Each main blade hangs in an aluminium fork on one M8 bolt, which is also the hinge for folding it. We want a bush in each tine, two a blade and two blades a machine: 800 a year.

From the blade's mid-plane: the tines' inner faces are at 9 mm and their outer faces at 15.5 mm, with reamed 12 mm holes. The grip's 24.4 mm bore runs out lengthwise between the tines and hollows their inner faces, so at the bolt's axis a tine is only 3.3 mm thick. The blade's root is 17.9 mm thick. The bolt is plain for 32 mm under its 14 mm head, then threaded; the lock nut is 13 mm across flats.

At 1,150 rpm a blade pulls 3.8 kN, so 1.9 kN a tine. The bolt is tightened until the blade swings stiffly by hand, and that setting must last. The joint is rinsed daily and gets pesticide mist. Bushes are pushed in by hand.

The bush spreads the bolt's load in the softer tine and gives head and nut a hard face. I turn it from 303 stainless, which machines well and stands the daily rinse.

The body is 11.97 mm, a hand push fit in the 12 mm hole, and 6.5 mm long, as thick as the tine beside its hollow. It therefore bridges the hollow to the root, and once the bolt has drawn each tine in by 0.05 mm, it clamps through solid metal. Across the 12 mm hole the tine is 3.3 mm thick in the middle and 4.9 mm at the sides, 3.8 mm on average. The load on the aluminium is 1,900 / (12 × 3.8) = 42 MPa; a bare 8 mm bolt, with 3.5 mm on average, would make it 68 MPa.

The 8.1 mm bore fits the plain shank. A flange of 15 mm covers the bolt's head and is 1 mm thick. The clamped length is then 33 mm, so with 32 mm of plain shank the thread begins in the last flange and never bears on the tine.

The part in FreeCAD (millimetres):

```python
"""Grip bush. z = 0 is the tine's outer face, 15.5 mm from the blade's mid-plane; the body points along +z, toward the blade."""

import math
import FreeCAD as App
import Part
from FreeCAD import Vector

FORK_GAP = 18
FORK_FLAT = 15.5
BLADE_BOLT = 8.1
GRIP_BUSH = (12, 15)
BUSH_FLANGE = 1
BUSH_PLAY = 0.03


def eased(profile):
    """A lathe profile of (r, z), in which (r, z, c) is a corner with a chamfer c."""
    points = []
    for before, p, after in zip([profile[-1], *profile], profile, [*profile[1:], profile[0]]):
        for q in (before, after) if len(p) > 2 else (None,):
            f = p[2] / math.dist(p[:2], q[:2]) if q else 0
            points.append((p[0] + (q[0] - p[0]) * f, p[1] + (q[1] - p[1]) * f) if q else p)
    return points


def half_section(profile):
    points = [Vector(r, 0, z) for r, z in eased(profile)]
    return Part.Face(Part.makePolygon([*points, points[0]]))


def bush_profile(bore, d, flange, length):
    """Through a reamed hole in a tine it reaches the blade's root: the bolt clamps through solid metal and is loaded in shear."""
    return [(bore / 2, -BUSH_FLANGE, 0.2), (flange / 2, -BUSH_FLANGE, 0.2), (flange / 2, 0), ((d - BUSH_PLAY) / 2, 0), ((d - BUSH_PLAY) / 2, length, 0.3), (bore / 2, length, 0.2)]


GRIP_BUSH_PROFILE = bush_profile(BLADE_BOLT, *GRIP_BUSH, FORK_FLAT - FORK_GAP / 2)

bush = half_section(GRIP_BUSH_PROFILE).revolve(Vector(0, 0, 0), Vector(0, 0, 1), 360)

result = bush
Part.show(result)
```
